A robot's welding torch is held on its seat by a spring, and this part passes the spring's force of about 215 N to the torch and tells a switch when the torch is knocked. It slides, greased, in a 47 mm bore; measured back from the flange it pushes on (45 mm across, on a 25 mm barrel that can tilt 5°), the spring, 40 mm outside and 33 mm inside, stands on a fixed face at 29 mm and is 27 mm long at rest, and travel must end on that face after 4 mm. An M5 inductive switch with 0.8 mm range looks inward at 21 mm, its tip 0.35 mm back from the bore: it must see steel at rest and lose it after 2 mm. One goes into each of 1,000 robots a year.

The inductive switch wants steel, so this is a turned cup of free-cutting steel, 46.9 mm across and 25 mm long. The length keeps it square in the bore when a tilted torch pushes on one edge.

Its front wall is 2 mm thick, which puts the spring at its 27 mm. The skirt ends 25 mm back and so meets the fixed face after exactly 4 mm. A 31 mm hole leaves 3 mm all round the barrel for its tilt, and still gives the flange a ring to bear on.

At rest a full-diameter rim, from 19 to 25 mm back, lies under the switch with a 0.4 mm gap. A groove 2.15 mm deep starts 2 mm ahead of the switch's centre. After 2 mm of travel its edge passes that centre, and the gap there grows to about 2.5 mm, well out of range. The exact switching point needs a test.

The wall under the groove is 0.9 mm. The spring pushes on the front wall, so the skirt carries nothing at rest. A tilted torch presses its rear end sideways on the bore with roughly 200 N (the spring's force, 22.5 mm off centre, over 25 mm of length), which the wall carries easily. A hard knock drives it onto the fixed face.

The part in CadQuery (millimetres):

```python
"""Release piston. Its front face, which pushes on the flange, lies at z = 94; back is toward -z."""

import cadquery as cq

RUN = 0.1
HOLDER_REAR = 64
HOLDER_BORE = 47
PISTON_FACE = 94
RELEASE_TRAVEL = 4
SKIRT_END = HOLDER_REAR + 1 + RELEASE_TRAVEL
PISTON_D, PISTON_GROOVE = HOLDER_BORE - RUN, (42.6, 75, 84)  # d, from, to
BORE_D, MOUTH_D, BORE_END = 40.8, 31, PISTON_FACE - 2
EDGE = 0.2  # chamfer of the edges

groove_d, groove_from, groove_to = PISTON_GROOVE
outer = [
    (PISTON_D / 2, SKIRT_END),
    (PISTON_D / 2, groove_from),
    (groove_d / 2, groove_from),
    (groove_d / 2, groove_to),
    (PISTON_D / 2, groove_to),
    (PISTON_D / 2, PISTON_FACE),
]
inner = [
    (MOUTH_D / 2, PISTON_FACE),
    (MOUTH_D / 2, BORE_END),
    (BORE_D / 2, BORE_END),
    (BORE_D / 2, SKIRT_END),
]


def is_outside_edge(edge):
    """True for all but the inside corners of the groove and the bore."""
    in_groove = abs(edge.radius() - groove_d / 2) < 0.01
    bore_corner = abs(edge.radius() - BORE_D / 2) < 0.01 and abs(edge.Center().z - BORE_END) < 0.01
    return not (in_groove or bore_corner)


result = (
    cq.Workplane("XZ")
    .polyline(outer + inner)
    .close()
    .revolve(360, (0, 0, 0), (0, 1, 0))
    .edges("%CIRCLE")
    .filter(is_outside_edge)
    .chamfer(EDGE)
)
```
